The buckle of a brace's calf strap has to be tied to a small metal block below the inner knee, close to the wearer's other leg.

Coordinates from the outer end of the block's lock screw: u toward the worn leg, y backward, z up.

- Block: u = 1 to 20, y = ±15.5, z = −26 to 10.
- The lock screw is turned by a key from outside.
- M3 thread in the rear side at u = 13, z = −8.
- Buckle: loop for 35 mm webbing, 3 mm wire, its near bar upright at u = −1, y = 25.
- Load: 150 N backward on the buckle, half of what 40 Nm at the knee puts on the calf.
- It should add as little as possible between the knees.
- Annual quantity 23.

Space between the knees is short, so the anchor is flat webbing, 1.5 mm thick, with no metal bracket. Its 35 mm width fits both buckle and block.

It starts at the rear of the block's outer face and goes once round the block, by the front, the leg side and the rear. From there it goes back to the buckle, round the bar, and forward again over its own first end. Then it turns the front corner and ends on the leg side. This gives about 55 mm of lap for stitching, although the buckle stands only some 8 mm behind the block. A lap between block and buckle would have been less than 8 mm long.

The first turn runs this way round so that the lap joins the webbing's two ends. Run the other way, the lap would close only the eye round the bar. The first end would lie loose at the block's rear outer corner, and a pull on the buckle would open the turn round the block. With friction taken as 0.2 round three corners, 150 N would leave 150 / e^(0.2 × 4.71) = 58 N for the M3 screw, in cloth that ends 12 mm beyond it.

The lap alone makes one loop round block and bar: the pull would lift the webbing off the block's rear, with half of the 150 N along the M3 screw, and draw the buckle toward the leg. So a seam also runs across the full width some 3 mm behind the block, where both strands that go to the bar lie together. It takes 75 N from the inner strand and, with the same friction, 58 N from the rear of the turn, together √(75² + 58²) = 95 N, or 8 N on each of 12 stitches 3 mm apart.

The closed loop is sewn on a former, with the buckle in it. It is hung on the brace's upright before this enters the block from below, and then slid up on to the block; the lock screw goes in afterwards.

Two layers on the outer side add about 3.5 mm to the block. A 9 mm hole passes through both for the lock screw's key. One M3 screw at the rear holds the height. Cutting by laser seals the edges; a warm form sets the tight fold round the wire.

CAD program (build123d, mm):

```python
"""Inner keeper: the webbing that ties the buckle to the block. x points away from the worn leg; the brief's datum lies at (93, 0, -124), so u = 93 - x."""

import cmath
import math
from build123d import *

MID_X = -6.5  # the plane half-way between the uprights
CLEAR = {2: 2.4, 3: 3.4, 4: 4.5, 5: 5.5, 6: 6.6}  # ISO 273 clearance holes
OUTPUT_X = -101  # only for the keeper on the other side
WEB_T = 1.5
FOLD, SEAM = 2.25, 0.4  # radius of a strap's middle round a loop; between two layers that are sewn or hooked together
BAR_T, OUTER_BAR_W, INNER_BAR_W, BAR_PLAY = 8, 28, 16, 0.1
BAR_X = 86.5  # each upright's middle from MID_X, where it slides
MOUTH_Z, CAP_H, CAP_T, CAP_FLANGE = -150, 36, 3, 7.5
LOCK_Z = -124
CAP_SCREW_Z = (MOUTH_Z + 6, MOUTH_Z + CAP_H - 6)
INNER_FACE = 92
KEEPER_Z = (-150, -115)
CALF_BACK = [(-56, 68, 44), (48, 68, 40)]
KEEPER_LAP = 18
BUCKLE_AT = (94, 25)
INNER, OUTER = 1, -1


def trace(corners, closed):
    """Lines and arcs through corners (u, v) or (u, v, radius): a list of (start, heading, length, turn in radians)."""
    spots, count, bends = [complex(*c[:2]) for c in corners], len(corners), []
    for k, corner in enumerate(corners):
        before, after = spots[k] - spots[k - 1], spots[(k + 1) % count] - spots[k]
        end = not closed and k in (0, count - 1)
        turn = 0 if end else math.atan2((after / before).imag, (after / before).real)
        radius = corner[2] if len(corner) > 2 and abs(turn) > 0.002 else 0
        bends.append((radius, turn, radius * abs(math.tan(turn / 2))))
    steps = []
    for k in range(count if closed else count - 1):
        way = spots[(k + 1) % count] - spots[k]
        radius, turn, cut = bends[(k + 1) % count]
        straight, way = abs(way) - bends[k][2] - cut, way / abs(way)
        assert straight > -1e-6, f"the radii at {corners[k]} and the next corner overlap by {-straight:.2f}"
        if straight > 1e-6:
            steps.append((spots[k] + way * bends[k][2], way, straight, 0))
        if cut > 1e-9:
            steps.append((spots[(k + 1) % count] - way * cut, way, radius * abs(turn), turn))
    return steps


def on_step(step, s, right=0):
    """The point s along one step of a trace, and so far to its right."""
    start, way, length, turn = step
    swing = complex(math.cos(turn * s / length), math.sin(turn * s / length))
    spot = start + (way * (swing - 1) / 1j * length / turn if turn else way * s) - 1j * way * swing * right
    return spot.real, spot.imag


def on_trace(steps, s, right=0):
    for step in steps[:-1]:
        if s <= step[2]:
            return on_step(step, s, right)
        s -= step[2]
    return on_step(steps[-1], s, right)


def trace_edges(steps, right=0):
    spots = [[on_step(step, step[2] * f, right) for f in (0, 0.5, 1)] for step in steps]
    return [Edge.make_three_point_arc(a, m, b) if step[3] else Edge.make_line(a, b) for step, (a, m, b) in zip(steps, spots)]


def round_bar(start, bar, end, radius, turn):
    """The two corners that take a strap from start round a loop's bar, to the left (1) or right (-1), and on to end."""
    bar, ways = complex(*bar), []
    for reach, side in ((bar - complex(*start[:2]), -turn), (complex(*end[:2]) - bar, turn)):
        ways.append(reach / abs(reach) * cmath.exp(1j * side * math.asin(radius / abs(reach))))
    quarter = (turn * cmath.phase(ways[1] / ways[0])) % math.tau / 4
    corners = [bar - 1j * turn * ways[0] * cmath.exp(1j * turn * quarter * k) * radius / math.cos(quarter) for k in (1, 3)]
    return [(corner.real, corner.imag, radius) for corner in corners]


def length_of(path):
    return sum(step[2] for step in trace(path, False))


def band(path, inner, outer, smooth=False):
    """The face between two lines beside a path; outer lies to its right."""
    steps, total = trace(path, False), length_of(path)
    if smooth:
        sides = [Edge.make_spline([on_trace(steps, total * k / 40, t) for k in range(41)]) for t in (inner, outer)]
    else:
        sides = trace_edges(steps, inner) + trace_edges(steps, outer)
    return Face(Wire(sides + [Edge.make_line(on_trace(steps, s, inner), on_trace(steps, s, outer)) for s in (0, total)]))


def seat(at, way):
    """A place whose z points along way: where a screw's head bears, and the side that the head is on."""
    return Plane(origin=at, z_dir=way).location


def layer(z0, z1, face, mode=Mode.ADD):
    """Extrudes a face drawn in x and y from z0 to z1."""
    extrude(Pos(0, 0, z0) * face, amount=z1 - z0, dir=(0, 0, 1), mode=mode)


def posts(seats, d, depth, mode=Mode.ADD, above=0):
    """A cylinder under each seat."""
    add([place * Solid.make_cylinder(d / 2, depth + above, Plane.XY.offset(-depth)) for place in seats], mode=mode)


def holes(seats, d, depth, above=0):
    posts(seats, d, depth, Mode.SUBTRACT, above)


def strip(path, thickness, z0, z1):
    """A strap or sheet of one width, bent along a path."""
    layer(z0, z1, band(path, -thickness / 2, thickness / 2))


def side_x(side, distance):
    """x of what lies so far from the middle plane on the INNER or OUTER side."""
    return MID_X + side * distance


def bar_width(side):
    return INNER_BAR_W if side == INNER else OUTER_BAR_W


def keeper_seat(side):
    return seat((side_x(side, BAR_X), bar_width(side) / 2 + CAP_FLANGE, sum(CAP_SCREW_Z) / 2), (0, 1, 0))


def lock_seat(side):
    """The end of the lock screw, with its dog point in the upright."""
    return seat((side_x(side, BAR_X + BAR_T / 2 + 9), 0, LOCK_Z), (side, 0, 0))


def keeper_path(side):
    """Once round the block from the rear of its outer face, then round the buckle's bar and forward over the first end, box-stitched to it over 55. OUTER gives the keeper on the brace's other side, which isn't built here."""
    near, half, r = side_x(side, BAR_X - BAR_T / 2 - BAR_PLAY - CAP_T - WEB_T / 2), bar_width(side) / 2 + CAP_FLANGE + WEB_T / 2, FOLD
    far = INNER_FACE + WEB_T / 2 if side == INNER else OUTPUT_X - 5 - WEB_T / 2
    lap = [(far - side * (WEB_T / 2 + SEAM), half), (near, half, r), (near, -half, r), (far, -half, r)]
    if side == OUTER:
        x, y, bend = CALF_BACK[0]
        return [*lap, (far, half + 6, 8), (x - 0.5, y + WEB_T, bend + WEB_T), (x + KEEPER_LAP, y + WEB_T)]
    over = WEB_T + SEAM
    neck = (far + over, BUCKLE_AT[1] - 5, 8)
    root = (far, neck[1], 8)  # the two strands part here; just before it, behind the block, a seam across the full width joins them
    return [(far, half - WEB_T / 2), *lap[:0:-1], (far, half, r), root, *round_bar(root, BUCKLE_AT, neck, r, -1), neck, (neck[0], -half - over, r + over), (near - over, -half - over, r + over), (near - over, 3 - half)]


INNER_KEEPER_PATH = keeper_path(INNER)
side = INNER
path = INNER_KEEPER_PATH

with BuildPart() as keeper:
    strip(path, WEB_T, *KEEPER_Z)
    holes([lock_seat(side)], 9, 6, 6)  # for the key
    holes([keeper_seat(side)], CLEAR[3], 0, WEB_T)

result = keeper.part
```
